- Cross pin at the end of a servo rod that bends a prosthetic finger.
- Datum: the rod's centre plane; everything is symmetrical about it.
- Rod end: aluminium, 5.2 mm wide, with a 2 mm bore. The pin must not turn in it.
- Next on each side: a bronze link, 0.91 mm thick with a 2.1 mm eye, which swings on the pin and needs a little side play.
- Outermost on each side: a bronze sliding shoe, 1.21 mm thick with a 1.5 mm eye, fixed on the pin.
- The shoes run between rail walls 10.2 mm apart; the pin may not touch these.
- Load at overload: 170 N from the two links together, of which 77 N goes sideways into the two shoes.
- Greased, inside the hand, for years of daily grips.
- 800 a year.

The parts stack up on a straight line, so the pin can set their spacing itself. It is turned with a step at each end, from stainless 303, in two set-ups.

The middle is 1.97 mm across: it slips through the rod, is bonded there, and gives the links a running fit. Its shoulders stand 3.7 mm from the centre. A shoe pressed up to a shoulder leaves 1.1 mm between rod and shoe for a 0.91 mm link, so 0.19 mm of play remains however hard the shoe is pressed.

The ends are 1.53 mm, a press fit in the shoes. The whole pin is 9.7 mm long and finishes 0.06 mm inside the shoes' outer faces, so only bronze can touch the rail walls.

The pin is most loaded at the rod's face. Along the rod each link bends it with 75 N × 0.55 mm, and across the rod link and shoe bend it with 39 N × 1.15 mm. Together that is 61 N·mm; over 0.75 mm³ it makes 81 MPa, well within the steel.

The part in OpenSCAD (millimetres):

```openscad
// Rod pin. The crosshead is built on the bench: this pin slips through the rod's eye, the links slip on, and the shoes are pressed up to its shoulders.

$fn = 96;

ROD_PIN_L = 9.7;
SHOE_HOLE = 1.5;
PIN_D = 2;
PRESS = 0.03;
SHOE_X = 3.7;

r = (PIN_D - PRESS) / 2;
neck = (SHOE_HOLE + PRESS) / 2;
end = ROD_PIN_L / 2;

rotate_extrude()
    polygon([
        [0, -end],
        [neck - 0.1, -end],
        [neck, -(end - 0.15)],
        [neck, -SHOE_X],
        [r, -SHOE_X],
        [r, SHOE_X],
        [neck, SHOE_X],
        [neck, end - 0.15],
        [neck - 0.1, end],
        [0, end]
    ]);
```
